A gearmotor turns a patient's forearm through an idler, and we need the gear on its shaft.

The idler has 82 teeth of module 1 at 20°, is 8 mm wide, and turns 57.5 mm from the motor's axis. The shaft is 8 mm in diameter with a flat 3.5 mm from its centre. It ends level with the idler's far face, which is the datum. The motor's mounting plate begins 24 mm above that face, and the flat runs up to 21 mm.

Torque at the shaft peaks at 2.4 N m, reversing at every stroke, at up to 100 rpm. Play shows up at the patient's hand, so keep it small, but the gears must never bind. The gear has to come off without drawing the motor.

Grease is light, under a guard. Volume is 20 a year.

Centre distance and idler leave no choice of size: 2 × 57.5 - 82 = 33 teeth. The face is 8 mm, like the idler's.

At 16.5 mm pitch radius, 2.4 N m puts 145 N on a tooth. With a form factor of 0.37 that is 145 / (8 × 1 × 0.37) = 49 MPa, so strength is no issue. Wear under light grease is, and for that I use 42CrMo4, turned, hobbed and hardened at the teeth to about 52 HRC. The teeth are thinned by 0.1 mm so they cannot bind.

An 18 mm hub rises 10 mm above the teeth and ends 6 mm short of the mounting plate. It carries an M4 set screw at z = 13, which bears on the shaft's flat. The hub's wall, 5.5 mm thick at the bore's flat, gives that screw its thread. It is reached from the side, so the gear slides off with the motor in place. A 1 mm fillet joins hub and teeth.

The bore has a flat on the screw's side, 3.52 mm from the centre and wire-cut through all 18 mm. In a round bore the set screw alone would carry the torque. An M4 set screw grips with about 1.6 kN, which at the shaft's 4 mm radius is 6.4 N m, or 2.7 times the peak. A torque that reverses at every stroke calls for at least 4 times, 9.6 N m; with less, the screw can work loose and the patient's forearm loses its drive. So the shaft's flat drives the gear, and the screw only takes up play and keeps the gear from sliding. Each way, one half of the flat bears: 1.9 mm wide, and 13 mm long without the screw's hole and the lead-in. At a lever of about 1.3 mm, 2.4 N m presses on it with 1.8 kN, or 75 MPa, which is light for steel.

CAD program (CadQuery, mm):

```python
"""Forearm pinion."""

from math import acos, cos, degrees, pi, radians, sin, tan
import cadquery as cq

LEAD_IN = 0.5
SHAFT_D, BORE_FLAT = 8, 3.52  # the shaft's own flat, 3.5 from its centre, drives the bore's
MODULE, PINION, FACE = 1, 33, 8
BACKLASH = 0.1


def polar(radius, angle):
    return radius * cos(radians(angle)), radius * sin(radians(angle))


def bore(diameter, depth, flat):
    """A seat with its lead-in, and with a flat so far from its centre, toward +X."""
    beyond = cq.Workplane("XY").box(diameter, 2 * diameter, depth, centered=(False, True, False)).translate((flat, 0, 0))
    lead_in = cq.Solid.makeCone(diameter / 2 - LEAD_IN, diameter / 2 + LEAD_IN, 2 * LEAD_IN, pnt=cq.Vector(0, 0, depth - 2 * LEAD_IN))
    return cq.Workplane("XY").circle(diameter / 2).extrude(depth).cut(beyond).union(cq.Workplane(obj=lead_in))


def gear_outline(module, teeth):
    """The outline of the involute teeth, 20 degrees; tooth 0 stands on +X."""
    pitch = module * teeth / 2
    base, root, tip = pitch * cos(radians(20)), pitch - 1.25 * module, pitch + module
    involute = lambda r: tan(acos(min(base / r, 1))) - acos(min(base / r, 1))
    half = lambda r: degrees((pi * module / 2 - BACKLASH) / 2 / pitch + involute(pitch) - involute(r))
    outline = cq.Workplane("XY")
    for k in range(teeth):
        a = 360 * k / teeth
        up = [polar(r, a - half(r)) for r in (root, pitch, tip)]
        down = [polar(r, a + half(r)) for r in (tip, pitch, root)]
        outline = outline.lineTo(*up[0]) if k else outline.moveTo(*up[0])
        outline = outline.threePointArc(*up[1:]).lineTo(*down[0]).threePointArc(*down[1:])
    return outline.close()


top = FACE + 10
hub = cq.Workplane("XY", origin=(0, 0, FACE)).circle(18 / 2).extrude(top - FACE).faces(">Z").edges().chamfer(0.5)

result = (
    gear_outline(MODULE, PINION)
    .extrude(FACE)
    .union(hub)
    .edges(cq.selectors.NearestToPointSelector((0, 0, FACE)))
    .fillet(1)
    .cut(bore(SHAFT_D, top, BORE_FLAT))
    .cut(cq.Workplane("YZ", origin=(9, 0, top - 5)).circle(4 / 2).extrude(-9))
)
```
